- This is the metal end cap on the right of a folding corkscrew's handle, at the tail. It protects the end and anchors a pivot pin.
- Datum: that pivot, seen from outside; x to the handle's back, y to its head.
- It lies on a flat 304 stainless liner, 1.2 mm thick, and follows its edge: (-2.4, 13), (-6.2, -5.8) with radius 5, (4, -5.8) with radius 6, (9.7, 4.5) with radius 20, (11.05, 13).
- A wooden scale butts against it along y = 13 and will be shaped to its section.
- The pin has a 2.5 mm shank. Its 3.5 mm head, with a 90 degree cone, must end flush.
- Handle thickness here: 11.5 mm at most, of which the frame takes 4.9 mm.
- The pin carries up to about 110 N sideways.
- Pocket, wet hands, knocks on the bar.
- 100,000 a year.

It's a small solid with a flat back, a curved outline and soft edges, wanted 100,000 times a year. Milling each one would be slow, so I have it moulded in 304 stainless powder and sintered, with its hole in place. The 304 grade spot welds to the liner, so nothing shows outside.

I make it 2.8 mm thick. That gives 4.9 + 2 x 2.8 = 10.5 mm over a pair, inside the 11.5 mm allowed, and it's thin enough to sinter evenly. The outer edges are rounded by 2.2 mm for the pocket and palm, which leaves a 0.6 mm upright flank at the liner. The edge toward the scale stays square, so the joint closes over its full height.

The hole is 2.6 mm, 0.1 mm over the pin, with a 90 degree countersink. The pin's head is spun into that seat and polished level. At the liner at least 3.6 mm of metal remains around the hole. At the outer face, the rounded edge leaves about 1 mm of flat beside the countersink.

The model, in OpenSCAD:

```openscad
/*
Right tail bolster, the handle's end cap.

The brief's pivot lies at BLADE_AT, not at the origin. The axes run the same way, and z = 0 is the face on the liner.
*/

$fn = 96;

// the tail end of the handle's outline: x, y and corner radius
HANDLE = [[1.9, -60, 0], [-7.2, -104.8, 5], [3, -104.8, 6], [8.7, -94.5, 20], [14.4, -58.5, 0]];
TAIL_SEAM = -86;
EDGE_R = 2.2;
SIDE_T = 2.8;  // a bolster or scale
BLADE_AT = [-1, -99];
PIVOT_D = 2.5;
PIN_PLAY = 0.1;
BLADE_PIN = [PIVOT_D, 3.5];  // polished flush with the tail bolsters
eps = 0.01;

function xy(c) = [c[0], c[1]];
function unit(v) = v / norm(v);

// section of the rim at a corner of radius r, rounded at the top
module rim_profile(r) {
    translate([r - EDGE_R, 0]) {
        square([EDGE_R, SIDE_T - EDGE_R]);
        translate([0, SIDE_T - EDGE_R])
            intersection() {
                circle(r = EDGE_R);
                square(EDGE_R);
            }
    }
}

// rim around corner i of the outline, which runs counterclockwise
module corner_rim(i) {
    n = len(HANDLE);
    p = xy(HANDLE[i]);
    u = unit(xy(HANDLE[(i + n - 1) % n]) - p);
    v = unit(xy(HANDLE[(i + 1) % n]) - p);
    // the sharp corners lie beyond the seam, so they can take the edge radius
    r = max(HANDLE[i][2], EDGE_R);
    sin_half = norm(u - v) / 2;
    centre = p + unit(u + v) * r / sin_half;

    translate([centre[0], centre[1], 0])
        rotate([0, 0, atan2(-u[1], -u[0]) - 90])
            rotate_extrude(angle = 180 - 2 * asin(sin_half), $fn = 192)
                rim_profile(r);
}

module handle_side() {
    hull()
        for (i = [0 : len(HANDLE) - 1])
            corner_rim(i);
}

module beyond_seam() {
    translate([-20, TAIL_SEAM, -5])
        cube([40, 40, 10]);
}

// through hole with a 90 degree countersink, its mouth at z = SIDE_T
module csk_hole(d, csk_d) {
    translate([0, 0, -eps])
        cylinder(d = d, h = SIDE_T + 2 * eps);
    translate([0, 0, SIDE_T - csk_d / 2])
        cylinder(r1 = 0, r2 = csk_d / 2 + eps, h = csk_d / 2 + eps);
}

module bolster() {
    difference() {
        handle_side();
        beyond_seam();
        translate([BLADE_AT[0], BLADE_AT[1], 0])
            csk_hole(BLADE_PIN[0] + PIN_PLAY, BLADE_PIN[1]);
    }
}

bolster();
```
